The latch handle of an oven door turns a 12 mm spindle that runs through the door. We need its bearing housing, fixed to the door: 1,000 a year.

Datum: the spindle's axis, at the door's front face. The face is 1.5 mm steel with a 21.2 mm hole on the axis. The door's side flange runs parallel to the axis, its inside 19 mm away. Two plain bushes, 14 mm outside, are pressed in, one from each end; the rear bush has a 1 mm flange. Behind it come 1.4 mm of washers, then a cam whose front face is 30.4 mm behind the datum.

A 4 mm dowel, 16 mm long and 15 mm off the axis, must stand out 5.9 mm at the rear to stop the cam at both ends of its turn. A user may press on the handle with 50 N at 116 mm, which puts about 390 N on the dowel.

The spindle needs two bearings in line and a firm seat for the stop dowel. A turned piece of mild steel S235 gives both and welds to the door's sheet.

A spigot, 21 mm across and 1.5 mm long, drops into the hole in the face and centres the boss, flush with the front. Behind it the body is 37.8 mm in diameter. That brings it to within 0.1 mm of the side flange, so it can be welded there too, and handle loads do not have to bend the thin face alone. A 2 mm chamfer behind the face makes room for the weld.

The total length is 28 mm: the cam's 30.4 mm less 2.4 mm of flange and washers. The 14 mm bore runs straight through, so both bush seats are cut in one pass. The dowel's hole is 13 mm deep and a few hundredths undersize for a press fit, with 6 mm of steel between it and the bore. The dowel is pressed in 10.1 mm, to its height and not to the bottom of the hole: there it would stand out only 3 mm and catch the cam by 0.6 mm.

The model, in CadQuery:

```python
"""Latch boss."""

import cadquery as cq

SHEET_T = 1.5
TIGHT = 0.03
BOSS_D, BOSS_L, BOSS_SPIGOT, BOSS_BORE = 37.8, 28, 21, 14  # welded to the door's face and to its flange
LATCH_PIN_D, LATCH_PIN_R = 4, 15


def solid_round(outline):
    """A round piece from its half section, as (radius, z)."""
    profile = [(0, outline[0][1]), *outline, (0, outline[-1][1])]
    return cq.Workplane("XZ").polyline(profile).close().revolve(360, (0, 0, 0), (0, 1, 0))


BOSS = [(BOSS_D / 2 - 0.5, -BOSS_L), (BOSS_D / 2, 0.5 - BOSS_L), (BOSS_D / 2, -SHEET_T - 2), (BOSS_D / 2 - 2, -SHEET_T),
        (BOSS_SPIGOT / 2, -SHEET_T), (BOSS_SPIGOT / 2, 0)]
LATCH_PIN_DEPTH = 13

bore = cq.Workplane("XY", origin=(0, 0, -BOSS_L)).circle(BOSS_BORE / 2).extrude(BOSS_L)
latch_pin_hole = (
    cq.Workplane("XY", origin=(-LATCH_PIN_R, 0, -BOSS_L))
    .circle((LATCH_PIN_D - TIGHT) / 2)
    .extrude(LATCH_PIN_DEPTH)
)

result = solid_round(BOSS).cut(bore).cut(latch_pin_hole)
```
